We need a lid that ties together the tops of a portal's two posts and carries an encoder. Datum: the vertical drive shaft's axis, x to the front, and the posts' top faces.

The posts reach from x = -40 to 140 and from 360 to 500 mm either side. A face plate's upper edge, x = 117 to 125, joins them. The 20 mm shaft comes up through the lid with two toothed pulleys, 81.2 mm over their flanges, which are dropped in from above with it. The encoder has a 114 mm flange with four M5 holes on a 100 mm circle, and its cable must go down near by. Belts run 21 mm below the lid.

Behind, a sheet hood starts at x = -75. It has a notch 240 mm wide, reaching back to x = -115, that needs a floor. The hood's roof is 58 mm above that floor; a baffle of 2 mm sheet, welded to the floor 6 mm outside the notch, closes this height to within 3 mm. Twelve a year.

One flat plate can tie the posts, carry the encoder and floor the hood's notch. I laser cut it from 6 mm S235 and weld it to the posts and the face plate.

It is 1,000 mm wide, to the posts' outer sides, and ends 0.5 mm before the hood. In the middle a tongue 280 mm wide runs back to x = -135, which is 20 mm past the notch on all three sides. That seats the baffle with 12 mm to spare. The tongue alone would let a hand in under the hood's roof and down to the belts, so the portal must not run before the baffle is welded on.

The shaft's hole is 86 mm: the 81.2 mm pulleys pass through it, and the shaft can be fitted or changed as a unit from above. The encoder's 114 mm flange then covers the hole. Its four M5 threads are tapped straight into the plate, with 4.5 mm of steel left towards the hole. A 12 mm hole beside it takes the cable through a grommet.

CAD program (build123d, mm):

```python
"""Cap plate. x runs from the posts' front and z from the portal's foundation: the shaft's axis is at x = -140, the posts' tops are at z = 1354."""

from functools import cache
from math import cos, radians, sin
from build123d import *

X, Y, Z = Vector(1, 0, 0), Vector(0, 1, 0), Vector(0, 0, 1)
CUT = Mode.SUBTRACT


def circle_of(pcd, count, *rest, start=None):
    start = 180 / count if start is None else start
    return [(pcd / 2 * cos(radians(start + 360 * k / count)), pcd / 2 * sin(radians(start + 360 * k / count)), *rest) for k in range(count)]


PITCH = {3: 0.5, 4: 0.7, 5: 0.8, 6: 1, 8: 1.25, 10: 1.5, 12: 1.75, 20: 2.5}
POST = (180, 140)
POST_Y = 430
POST_TOP = 1354
POST_OUTER = POST_Y + POST[1] / 2
CAP_T = 6
TOP_HOOD_X = -215
LIFT_DRIVE_X = -140
ENCODER_PCD = 100
HOOD_NOTCH = (40, 120)
ENCODER_WAYS = [(-70, 60), (-70, 150)]
hole_table = []  # every drilled hole of the pieces built so far, for the shop


def span(size):
    return size if isinstance(size, (tuple, list)) else (-size, size)


def rod(d, points, way, length, mode=Mode.ADD):
    with Locations(*[Plane(Vector(p), z_dir=way) for p in (points if isinstance(points, list) else [points])]):
        Cylinder(d / 2, length, align=(Align.CENTER, Align.CENTER, Align.MIN), mode=mode)


def outline(points):
    """A sketch through corners (u, v) or (u, v, radius)."""
    face = Face(Wire.make_polygon([p[:2] for p in points]))
    for u, v, radius in (p for p in points if len(p) > 2 and p[2]):
        face = face.fillet_2d(radius, [face.vertices().sort_by_distance((u, v, 0))[0]])
    return face


def oblong(u, v, radius=0):
    (u0, u1), (v0, v1) = span(u), span(v)
    return [(u0, v0, radius), (u1, v0, radius), (u1, v1, radius), (u0, v1, radius)]


def prism(axis, limits, sketch, mode=Mode.ADD, taper=0):
    """Extrudes a sketch in (y, z), (x, z) or (x, y) along the axis, from the first limit to the second."""
    start, end = span(limits)
    plane, way = {"x": (Plane.YZ, X), "y": (Plane.XZ, Y), "z": (Plane.XY, Z)}[axis]
    face = Pos(way * start) * (plane * (outline(sketch) if isinstance(sketch, list) else sketch))
    way = way if end > start else -way
    extrude(face if face.normal_at().dot(way) > 0 else -face, amount=abs(end - start), taper=taper, mode=mode)


def drilled(d, points, way, depth, **more):
    rod(d, list(points), way, depth, CUT)
    hole_table.extend(dict(d=d, at=Vector(p), way=way, depth=depth, **more) for p in points)


def tapped(size, points, way, depth, through=False, pitch=None):
    pitch = pitch or PITCH[size]
    rod(size, list(points), way, depth, CUT)
    drilled(round((size - pitch) * 10) / 10, points, way, depth if through else depth + 3 * pitch, tap=size, pitch=pitch, tap_depth=depth, through=through)


def on_z(z, points):
    return [(x, y, z) for x, y in points]


def moved(points, u, v=0):
    return [(a + u, b + v) for a, b in points]


@cache
def make_cap_plate():
    top = POST_TOP + CAP_T
    with BuildPart() as cap:
        prism("z", (POST_TOP, top), oblong((TOP_HOOD_X + 0.5, 0), POST_OUTER, 10))
        prism("z", (POST_TOP, top), oblong((TOP_HOOD_X - HOOD_NOTCH[0] - 20, TOP_HOOD_X + 20), HOOD_NOTCH[1] + 20, 10))  # floor of the hood's notch
        rod(86, (LIFT_DRIVE_X, 0, top), -Z, CAP_T, CUT)
        rod(12, (*ENCODER_WAYS[0], top), -Z, CAP_T, CUT)
        tapped(5, on_z(top, moved(circle_of(ENCODER_PCD, 4), LIFT_DRIVE_X)), -Z, CAP_T, through=True)
    return cap.part


result = make_cap_plate()
```
